Beginners will fly this 46 g quadcopter into walls at up to 1 m/s. The guard keeps its blades off them; tell me up to what speed it does. It must be changeable without tools once the propellers are off.

Datum: aircraft's middle, z from the floor. Four upright leg tubes stand at x, y ±33, 9.6 mm in diameter at z 11.5 and 9.7 mm at z 16.4. Each has a 4.6 mm wide slot in both flanks, square to the diagonal arm and centred on the tube's axis. On the outboard side is a groove 2.4 mm wide, its floor 4.4 mm from the axis, closed below at z 11.35. Above each tube sits a pod of 13.4 mm diameter with its underside at z 17.4.

The blades sweep 27.4 mm radius between z 30.3 and 33. Spinners reach z 35.4. Stay within 145 x 145 x 50 mm. We need 100,000 a year.

The pods are wider than the tubes, so a closed collar could never pass them from above. Each collar is therefore open toward the arm and ends 1 mm past the tube's axis. It springs outward, drops past the pod and clips on.

Two barbs catch 0.3 mm behind the slots' edges. A tooth stands on the groove's lower end, and a cup under the pod stops the guard from rising. This bending calls for a tough plastic: moulded PA6.

From the collars, struts of 2.1 x 1.3 mm run under the blades to a rail 1.3 mm thick at z 34, just above them. The tips clear the struts by 3.2 mm. A slim arch, 43 mm high, joins front and rear and carries the mould's gate at its peak.

The rail meets a wall 4.6 mm before the tips. At 1 m/s, 23 mJ over that distance means 5 N on average, too much for these struts. I expect clear blades up to about 0.5 m/s, still to be tested.

The model, in CadQuery:

```python
"""Guard."""

from math import cos, radians, sin, sqrt, tan
import cadquery as cq

MOTOR_AT = 33  # each rotor from the middle, in x and in y
ARM_ANGLES = (-45, -135, 135, 45)  # front left, front right, rear right, rear left
DRAFT = 1  # degrees
SLOPE = tan(radians(DRAFT))
SEAM_TOP = 22.5
SEAM_RADIUS = 300
SHOULDER_R = 6.7
SHOULDER_TILT = 7
BOWL_BOTTOM, BOWL_FLAT_R, BOWL_KNEE = 17.4, 5.6, 18.3
SLOT_WIDTH = 4.6  # the slots in the leg tubes' flanks
TUBE_FOOT, TUBE_R, TUBE_TAPER = 3.3, 4.73, 0.01
CATCH_WIDTH, CATCH_FLOOR = 2.4, 4.4  # the groove in which the guard's tooth stands
RAIL_R, RAIL_Z, RAIL_HEIGHT = 32, 34, 1.8
RAIL_THICK = 1.3
STRUT_SPREAD, STRUT_RISE, STRUT_WIDTH, STRUT_KNEE, STRUT_ROOT = 76.5, 29.2, 2.1, 5, (5.2, 14.15)
STRUT_LEAN = 0.28  # of its inner face between rail and knee, along which the mould shuts at 3 degrees
RAIL_BAR = MOTOR_AT + (RAIL_R - RAIL_THICK / 2) * sin(radians(45 + STRUT_SPREAD))  # the straight bars, from the middle
COLLAR_FROM, COLLAR_TO, COLLAR_R = 11.5, 16.35, 5.55
COLLAR_REACH = 1  # the open collars end this far past the motor's axis, and clip on from outside
COLLAR_GRIP, COLLAR_BARB = 0.1, 0.3  # they spring out by this much a side, and two barbs catch this far behind the edges of the leg's slots
CUP_R, CUP_KNEE, CUP_RISE = 7.47, 17.9, 0.35
CUP_FRONT = [(-1.5, COLLAR_TO), (1, 20), (1.9, 23)]  # its slanted front edge: x from the motor, z
CUP_REAR = 14  # degrees behind the x axis
ARCH_PEAK, ARCH_KNEE, ARCH_DEPTH, ARCH_WIDTH = 43, 38.7, 1.95, 2.1
ARCH_ANGLE = 14.3  # of its bars to the y axis
FRONT_LEFT_POD = (MOTOR_AT, -MOTOR_AT, 0)


def seam_height(y):
    return SEAM_TOP - SEAM_RADIUS + sqrt(SEAM_RADIUS**2 - y * y)


def tube_radius(z):
    return TUBE_R + TUBE_TAPER * (z - TUBE_FOOT)


def about_z(shape, angle):
    return shape.rotate((0, 0, 0), (0, 0, 1), angle)


def turned(points):
    """A solid of revolution about z from its (radius, z) corners."""
    return cq.Workplane("XZ").polyline(points).close().revolve(360, (0, 0), (0, 1))


def rounded(points, knees):
    """A closed outline with some corners rounded, each given as (corner, radius)."""
    outline = cq.Sketch().polygon([*points, points[0]])
    for knee, radius in knees:
        outline = outline.vertices(cq.selectors.NearestToPointSelector(knee)).fillet(radius).reset()
    return outline


def drafted(width, length, corner, z0, z1):
    """A block with round corners that has its size at z0 and widens up to z1."""
    grow = (z1 - z0) * SLOPE
    top = cq.Sketch().rect(width + 2 * grow, length + 2 * grow).vertices().fillet(corner + grow)
    downward = cq.Plane((0, 0, z1), (1, 0, 0), (0, 0, -1))
    return cq.Workplane(downward).placeSketch(top).extrude(z1 - z0, taper=DRAFT)


def four_ways(corner):
    """The front left quarter of a shape, mirrored to all four."""
    return corner.mirror("XZ", union=True).mirror("YZ", union=True)


def strut_line(shift=0):
    """The struts' middle line, from the collar up to the rail, as (radius, z) corners; shift moves it toward the motor."""
    rise, radius = radians(STRUT_RISE), RAIL_R - RAIL_THICK / 2 - shift
    root = STRUT_ROOT[1] + shift / cos(rise)
    knee = radius - (STRUT_LEAN if shift > 0 else 0.1)
    return [(STRUT_ROOT[0], root), (knee, root + (knee - STRUT_ROOT[0]) * tan(rise)), (radius, RAIL_Z)]


def strut_slabs():
    """The two upright slabs in which the front left pod's struts lie; they widen a little above the knee, for draft."""
    half, knee = STRUT_WIDTH / 2, RAIL_Z - STRUT_KNEE - 3
    side = [(half, COLLAR_FROM), (half, knee), (half + 0.12, RAIL_Z + RAIL_HEIGHT + 1)]
    slab = (
        cq.Workplane("YZ", origin=(TUBE_R, 0, 0))
        .polyline([*side, *[(-y, z) for y, z in side[::-1]]])
        .close()
        .extrude(RAIL_R)
    )
    return about_z(slab, ARM_ANGLES[0] - STRUT_SPREAD).union(about_z(slab, ARM_ANGLES[0] + STRUT_SPREAD))


def cup_bounds():
    """What the front left cup may fill: the outer side of its pod, clear of both struts and of the arm."""
    rear = cq.Plane((0, 0, COLLAR_TO), normal=(sin(radians(CUP_REAR)), -cos(radians(CUP_REAR)), -3 * SLOPE))
    outside = cq.Workplane(rear).box(8 * CUP_R, 8 * CUP_R, 4 * CUP_R, centered=(True, True, False))
    above = (
        cq.Workplane("XY")
        .box(6 * CUP_R, 6 * CUP_R, CUP_R, centered=(True, True, False))
        .rotate((0, 0, 0), (1, 0, 0), SHOULDER_TILT)
        .translate((0, 0, seam_height(MOTOR_AT) + CUP_RISE))
    )
    return (
        cq.Workplane("XZ")
        .polyline([(CUP_FRONT[0][0], COLLAR_FROM), (2 * CUP_R, COLLAR_FROM), (2 * CUP_R, CUP_FRONT[-1][1]), *CUP_FRONT[::-1]])
        .close()
        .extrude(2 * CUP_R, both=True)
        .intersect(outside)
        .cut(above)
    )


def arch_line(drop=0):
    """The arch's top seen from the side, or its underside, as (y, z) corners."""
    if drop:
        return [(0, ARCH_PEAK - drop), (-RAIL_BAR + RAIL_THICK / 2 + 0.45, ARCH_KNEE - drop), (-RAIL_BAR + RAIL_THICK / 2, RAIL_Z + RAIL_HEIGHT - 0.4)]
    return [(0, ARCH_PEAK), (-RAIL_BAR + 0.4, ARCH_KNEE), (-RAIL_BAR - RAIL_THICK / 2, RAIL_Z + RAIL_HEIGHT)]


def arch_cross():
    """The arch seen from above, as an upright block."""
    bar = cq.Workplane("XY").rect(ARCH_WIDTH, 4 * MOTOR_AT).extrude(ARCH_PEAK + 1)
    return (
        about_z(bar, -ARCH_ANGLE)
        .union(about_z(bar, ARCH_ANGLE))
        .edges("|Z")
        .filter(lambda e: abs(e.Center().x) < 0.01)
        .fillet(0.6)
        .edges("|Z")
        .filter(lambda e: abs(e.Center().y) < 0.01)
        .fillet(10)
    )


def guard_arch():
    top, under = arch_line(), arch_line(ARCH_DEPTH)
    side = rounded([*top, (top[-1][0], under[-1][1]), *under[::-1]], [(top[1], 4), (under[1], 1.2)])
    return (
        cq.Workplane("YZ")
        .placeSketch(side)
        .extrude(MOTOR_AT, both=True)
        .mirror("XZ", union=True)
        .intersect(arch_cross())
    )


def rail_block(inset):
    """What the rail's outline encloses, moved inward by inset."""
    plane = cq.Workplane("XY", origin=(0, 0, RAIL_Z))
    across = 2 * (RAIL_BAR + RAIL_THICK / 2 - inset)
    return (
        plane.rarray(2 * MOTOR_AT, 2 * MOTOR_AT, 2, 2)
        .circle(RAIL_R - inset)
        .extrude(RAIL_HEIGHT)
        .union(plane.rect(2 * MOTOR_AT, across).extrude(RAIL_HEIGHT))
        .union(plane.rect(across, 2 * MOTOR_AT).extrude(RAIL_HEIGHT))
    )


inner, outer = strut_line(RAIL_THICK / 2), strut_line(-RAIL_THICK / 2)
strut_profile = rounded(
    [*inner, (inner[-1][0], RAIL_Z + RAIL_HEIGHT), (outer[-1][0], RAIL_Z + RAIL_HEIGHT), *outer[::-1]],
    [(inner[1], STRUT_KNEE - RAIL_THICK / 2), (outer[1], STRUT_KNEE + RAIL_THICK / 2)],
)
struts = cq.Workplane("XZ").placeSketch(strut_profile).revolve(360, (0, 0), (0, 1)).intersect(strut_slabs())

seat = [(tube_radius(z) - COLLAR_GRIP, z) for z in (COLLAR_TO - 0.25, COLLAR_FROM)]
edge = (SLOT_WIDTH / 2, sqrt(tube_radius(COLLAR_FROM) ** 2 - (SLOT_WIDTH / 2) ** 2))  # of the leg's slot

# ramped toward the collar's mouth, and at 45 degrees behind, so that a firm pull on the cup frees them
tip = edge[1] - COLLAR_BARB
barbs = (
    cq.Workplane("XY", origin=(0, 0, COLLAR_FROM))
    .polyline([(-0.2, TUBE_R + 0.15), (edge[0] - 0.6, tip), (edge[0] - COLLAR_BARB, tip), (edge[0] + 0.2, edge[1] + 0.2), (1.2, TUBE_R + 0.35)])
    .close()
    .extrude(STRUT_ROOT[1] - COLLAR_FROM)
    .mirror("XZ", union=True)
)

cup = turned([
    (seat[0][0] + 0.1, COLLAR_TO), (COLLAR_R + 0.03, COLLAR_TO), (CUP_R - 0.03, CUP_KNEE), (CUP_R + 0.03, SEAM_TOP),
    (SHOULDER_R + 0.08, SEAM_TOP), (SHOULDER_R + 0.02, BOWL_KNEE), (BOWL_FLAT_R, BOWL_BOTTOM), (seat[0][0] + 0.1, BOWL_BOTTOM - 0.5),
]).intersect(cup_bounds())

# a tooth that enters the leg's groove with the collar and stands on its end
tip, root = CATCH_FLOOR + 0.02 - COLLAR_GRIP, TUBE_R + 0.2
tooth = (
    cq.Workplane("XZ")
    .polyline([(tip, COLLAR_FROM), (root, COLLAR_FROM), (root, COLLAR_FROM + 2.4), (tip, COLLAR_FROM + 0.9)])
    .close()
    .extrude(CATCH_WIDTH / 2 - 0.25, both=True)
)

mouth = drafted(2 * COLLAR_R, 3 * COLLAR_R, 0.1, COLLAR_FROM, COLLAR_TO + 1).translate((-COLLAR_R - COLLAR_REACH, 0, 0))
corner = (
    turned([*seat, (COLLAR_R - 0.03, COLLAR_FROM), (COLLAR_R + 0.03, COLLAR_TO), (seat[0][0] + 0.1, COLLAR_TO)])
    .cut(about_z(mouth, ARM_ANGLES[0]))
    .union(about_z(barbs, ARM_ANGLES[0]))
    .union(about_z(tooth, ARM_ANGLES[0]))
    .union(cup)
    .union(struts)
)

rail = rail_block(0).cut(rail_block(RAIL_THICK))  # four arcs and four straight bars
guard = rail.union(four_ways(corner.translate(FRONT_LEFT_POD))).union(guard_arch())

result = guard
```
